Five cables run to the sliding hand of a cleanroom robot. They form a bow whose lower run rolls out and up again with each stroke, and this part is the bed for that run.

- Cables: diameter 5.5, side by side at 6.5 mm pitch.
- Fixing: it lies between a flat ramp and the cables' clamp, which is 50 mm wide and 16 mm long. Two M3 screws at ±20.5 mm across pass through clamp and bed into the ramp.
- Travel: the bow lifts off between 15 and 257 mm from the clamp's middle.
- Beyond the clamp nothing supports the bed from below.
- Load: about 1 N of cable at the far end, estimated.
- The cables must not wander off sideways or rub on sharp edges.
- The air round it is ISO class 4, and it is wiped with isopropanol.
- 120 are needed each year, without special tools.

The bed hangs free for 254 mm, so it has to be light and stiff. I fold it from 1.5 mm 5052 sheet into a channel 57 mm wide and 10 mm high, and anodise it.

The sides do two jobs. They stand 8.5 mm above the floor, higher than a 5.5 mm cable, and keep the row in. They also stiffen the sheet: its second moment rises from 16 to about 660 mm⁴. With 1 N at the end it sags 0.1 mm, where a flat strip would sag 5 mm.

Between the bends the floor is flat for 51 mm, so the 50 mm clamp presses on it without riding up the corners. At 270 mm long, the channel ends 262 mm from the clamp's middle, 5 mm past the place where the bow lifts off with the hand drawn right back.

The clamp's own two screws hold it, through plain holes. The edges are brushed for the cables' sake.

The part in OpenSCAD (millimetres):

```openscad
// Cable trough.

$fn = 96;
eps = 0.01;

CLEARANCE_3 = 3.4;
SHEET_T = 1.5;
BEND = SHEET_T;  // inside radius
CLAMP = [50, 16, 16];
CLAMP_SCREWS = [[-20.5, 0], [20.5, 0]];
TROUGH = [57, 270, 10];  // the loop's lower run rolls out on it: wide, long, high

width = TROUGH[0];
length = TROUGH[1];
height = TROUGH[2];

module drill(places, d, depth) {
    for (p = places)
        translate([p[0], p[1], -eps])
            cylinder(d = d, h = depth + 2 * eps);
}

// A rectangle standing on the x axis, its lower corners rounded.
module round_bottomed(w, h, r) {
    hull() {
        for (x = [r - w / 2, w / 2 - r])
            translate([x, r])
                circle(r);
        translate([-w / 2, r])
            square([w, h - r]);
    }
}

// The section of the bent sheet.
module folded() {
    difference() {
        round_bottomed(width, height, BEND + SHEET_T);
        translate([0, SHEET_T])
            round_bottomed(width - 2 * SHEET_T, height, BEND);
    }
}

difference() {
    translate([0, length - CLAMP[1] / 2, 0])
        rotate([90, 0, 0])
            linear_extrude(height = length)
                folded();
    drill(CLAMP_SCREWS, CLEARANCE_3, SHEET_T);
}
```
